Where a robot's wiring leaves a link to bend across a joint, it has to be held firmly and sent off at a slant, or it kinks at the clamp. The same support is used at three places inside the arm.
- Mounting: a flat machined or cast face with two M4 threads, 26 mm apart across the wiring.
- The wiring is held by a bought saddle clamp for 34 mm, with a strip 25 wide and 60 long and two M4 screws 48 apart. The clamp needs flat support under its whole strip.
- The wiring should leave at 30 to 40° to the mounting face.
- The moving loop tugs with up to 100 N, millions of times.
- The mounting screws must be reached with a straight key before the clamp goes on.
- Indoors, some grease. Three in each robot, 2,400 a year.

A single bend gives the slant, so this is a strip of 4 mm S235, laser cut flat and bent up by 35°, the middle of the range asked for.

The foot is 18 long and 38 wide, with two 4.5 mm holes 12 mm behind the bend, where a key comes straight down on them. The ramp starts at the same 38 mm width. It then changes to a crosspiece of 25 × 60, the size of the saddle's strip, so the clamp is supported everywhere and no metal sticks out beside it.

The saddle's middle is 30 mm up the ramp. A tug of 100 N square to the ramp bends the root with about 3 N m, and 38 × 4² / 6 = 101 mm³ keeps that at 30 MPa. The foot is held only at its screws, though, where the lever has grown to 43 mm and the two holes leave 29 mm of the width: 4.3 N m on 29 × 4² / 6 = 77 mm³ makes 56 MPa. Even doubled at the edges of the holes, that is low enough for endless repeats.

The thickness also gives the saddle's M4 screws nearly six turns of thread in the plate, so no nuts are needed behind it. Zinc plating protects the cut edges.

The part in CadQuery (millimetres):

```python
"""Clamp bracket."""

import cadquery as cq

SADDLE_W = 25
SADDLE_L = 60
SADDLE_SPOTS = ((0, 24), (0, -24))
RAMP_T, RAMP_ANGLE, RAMP_FOOT, RAMP_W, RAMP_SADDLE, RAMP_SPOTS = 4, 35, 18, 38, 30, ((-12, 13), (-12, -13))
SCREW_HOLE = 4.5  # M4 clearance

# the bend begins at the origin, the ramp rises along x
foot = (
    cq.Workplane("XY")
    .box(RAMP_FOOT, RAMP_W, RAMP_T, centered=(False, True, False))
    .translate((-RAMP_FOOT, 0, 0))
    .edges("|Z and <X")
    .fillet(3)
    .faces(">Z")
    .workplane(origin=(0, 0, RAMP_T))
    .pushPoints(RAMP_SPOTS)
    .hole(SCREW_HOLE)
)

bend = (
    cq.Workplane("YZ")
    .center(0, RAMP_T / 2)
    .rect(RAMP_W, RAMP_T)
    .revolve(RAMP_ANGLE, (0, 1.5 * RAMP_T), (-1, 1.5 * RAMP_T))
)

# in the flat, about the saddle's middle
ramp = (
    cq.Workplane("XY")
    .polyline([
        (-RAMP_SADDLE, -RAMP_W / 2),
        (-SADDLE_W / 2, -RAMP_W / 2),
        (-SADDLE_W / 2, -SADDLE_L / 2),
        (SADDLE_W / 2, -SADDLE_L / 2),
        (SADDLE_W / 2, SADDLE_L / 2),
        (-SADDLE_W / 2, SADDLE_L / 2),
        (-SADDLE_W / 2, RAMP_W / 2),
        (-RAMP_SADDLE, RAMP_W / 2),
    ])
    .close()
    .extrude(-RAMP_T)
    .edges("|Z")
    .edges(cq.selectors.BoxSelector(
        (-SADDLE_W / 2 - 1, -RAMP_W / 2 - 1, -RAMP_T - 1),
        (-SADDLE_W / 2 + 1, RAMP_W / 2 + 1, 1),
    ))
    .fillet(2)
    .edges("|Z and (<Y or >Y)")
    .fillet(3)
    .faces(">Z")
    .workplane(origin=(0, 0, 0))
    .pushPoints(SADDLE_SPOTS)
    .hole(4)
)
ramp = (
    ramp.translate((RAMP_SADDLE, 0, -RAMP_T))
    .rotate((0, 0, 0), (0, 1, 0), -RAMP_ANGLE)
    .translate((0, 0, 2 * RAMP_T))
)

result = foot.union(bend).union(ramp)
```
